Carry a servo motor's rotor and deliver its torque: 29.4 Nm peak, up to 5000 rpm, with 980 N across the tip and 392 N along the axis either way. From the tip, a coupling with a chamfered bore sits on 28 h6 over the first 55 mm. A 6306 bearing (30 mm bore) sits from 68 to 87 mm and must hold the shaft in both directions. A laminated core lies from 101 to 191 mm, with a 32.02 mm bore and a 5.9 mm tab reaching inward to 14 mm from the axis; 6 mm rings with a 32 mm bore are shrunk on at both its ends. A 6204 (20 mm bore) sits from 201 to 215 mm. The encoder needs a 9 mm 1:10 cone, its wide end at 223 mm, with an M4 thread in its end. Make 10,000 a year.

Most diameters follow from what has to slide over them. The front bearing comes on from the tip, over 28 mm and a 29.9 mm step; the core comes from the rear. Between them stands a 38 mm collar, which is the shoulder for both. A circlip groove, 28.6 mm across, holds the front bearing on its other side.

That groove is the most stressed place: 980 N × 68 mm / 2297 mm³ = 29 MPa in bending. C45 bears that easily, also with the notch.

The core seat is 32.08 mm, for 0.06 mm of nominal interference with the sheets and 0.08 mm with the rings. A 6 mm keyway takes the core's tab and sets its angle.

The shaft is turned from bar. Its seats and cone are then ground between centres in one set-up, so that they run true to each other, with 2 mm undercuts for the wheel to run out.

The part in OpenSCAD (millimetres):

```openscad
// Shaft. z runs along the axis toward the encoder's end; z = 0 lies 63 mm behind the tip.

$fn = 96;
eps = 0.01;

TAP_DRILL = 3.3;  // M4
FRONT_BEARING = [30, 72, 19];
REAR_BEARING = [20, 47, 14];
FRONT_BEARING_Z = 5;
REAR_BEARING_Z = 138;
RETAINER_Z = FRONT_BEARING_Z + FRONT_BEARING[2];
WAVE_Z = REAR_BEARING_Z + REAR_BEARING[2];
CIRCLIP_GROOVE = 28.6;
CIRCLIP_SLOT = 1.6;
SHEET = 0.5;
SHEETS = 180;
STACK = SHEET * SHEETS;
STACK_Z = 38;
STACK_END = STACK_Z + STACK;
BALANCE_T = 6;
SHAFT_D = 28;
SHAFT_TIP = -63;
SHAFT_USABLE = 55;
STEP_D = 29.9;
CENTRE_D = 5.4;
CENTRE_PILOT = 2.5;
CENTRE_DEPTH = 6;
JOURNAL_FIT = 0.01;  // k5
COLLAR_D = 38;
CORE_SEAT_D = 32;
CORE_FIT = 0.08;  // the balance rings are shrunk on
CORE_FROM = STACK_Z - BALANCE_T;
CORE_TO = STACK_END + BALANCE_T;
REAR_COLLAR_D = 26;
TAIL_D = 18;
TAIL_Z = 158;
// the encoder's 9 mm 1:10 cone
TAPER_D = 9;
TAPER = 1 / 10;
TAPER_Z = 160;
SHAFT_END = 169;
KEYWAY_W = 6;
KEYWAY_FLOOR = 13.7;
// wheel run-out
UNDERCUT_W = 2;
UNDERCUT_DEPTH = 0.25;
TAIL_THREAD = 12.5;

function cone_radius(z) = (TAPER_D - (z - TAPER_Z) * TAPER) / 2;

// The groove beside a shoulder at z, in order of rising z; way is the side of the shoulder it lies on.
function undercut(r, z, way) =
    way > 0
        ? [[r - UNDERCUT_DEPTH, z], [r - UNDERCUT_DEPTH, z + UNDERCUT_W], [r, z + UNDERCUT_W]]
        : [[r, z - UNDERCUT_W], [r - UNDERCUT_DEPTH, z - UNDERCUT_W], [r - UNDERCUT_DEPTH, z]];

// [radius, z] from the tip to the tail.
function shaft_outline() =
    let (
        end = SHAFT_D / 2,
        step = STEP_D / 2,
        collar = COLLAR_D / 2,
        rear_collar = REAR_COLLAR_D / 2,
        tail = TAIL_D / 2,
        front = (FRONT_BEARING[0] + JOURNAL_FIT) / 2,
        rear = (REAR_BEARING[0] + JOURNAL_FIT) / 2,
        core = (CORE_SEAT_D + CORE_FIT) / 2,
        clip = CIRCLIP_GROOVE / 2,
        shoulder = SHAFT_TIP + SHAFT_USABLE,
        clip_z = FRONT_BEARING_Z - CIRCLIP_SLOT
    )
    concat(
        [
            [end - 0.5, SHAFT_TIP], [end, SHAFT_TIP + 0.5],
            [end, shoulder - 0.5], [end + 0.5, shoulder], [step, shoulder + 0.45],
            [step, clip_z], [clip, clip_z], [clip, FRONT_BEARING_Z], [front, FRONT_BEARING_Z]
        ],
        undercut(front, RETAINER_Z, -1),
        [[collar, RETAINER_Z], [collar, CORE_FROM]],
        undercut(core, CORE_FROM, 1),
        [
            [core, CORE_TO - 0.5], [core - 0.5, CORE_TO],
            [rear_collar, CORE_TO], [rear_collar, REAR_BEARING_Z]
        ],
        undercut(rear, REAR_BEARING_Z, 1),
        [[rear, WAVE_Z], [tail, WAVE_Z + 2], [tail, TAIL_Z]],
        undercut(TAPER_D / 2, TAIL_Z, 1),
        [
            [cone_radius(SHAFT_END - 0.5), SHAFT_END - 0.5],
            [cone_radius(SHAFT_END) - 0.5, SHAFT_END]
        ]
    );

// A hole down from z = 0 with a 60 degree countersink.
module centre_hole(d, depth) {
    sink = CENTRE_D / 2 / tan(30);
    translate([0, 0, -depth])
        cylinder(h = depth + eps, d = d);
    translate([0, 0, -sink])
        cylinder(h = sink + eps, r1 = 0, r2 = (sink + eps) * tan(30));
}

// takes the laminations' tab
module keyway() {
    translate([0, KEYWAY_FLOOR, 0])
        hull()
            for (z = [STACK_Z, CORE_TO])
                translate([0, 0, z])
                    rotate([-90, 0, 0])
                        cylinder(h = KEYWAY_W, d = KEYWAY_W);
}

difference() {
    rotate_extrude()
        polygon(concat([[0, SHAFT_TIP]], shaft_outline(), [[0, SHAFT_END]]));

    translate([0, 0, SHAFT_TIP])
        mirror([0, 0, 1])
            centre_hole(CENTRE_PILOT, CENTRE_DEPTH);

    // hub screw
    translate([0, 0, SHAFT_END]) {
        centre_hole(4, TAIL_THREAD);
        translate([0, 0, -TAIL_THREAD - 3])
            cylinder(h = TAIL_THREAD + 3 + eps, d = TAP_DRILL);
    }

    keyway();
}
```
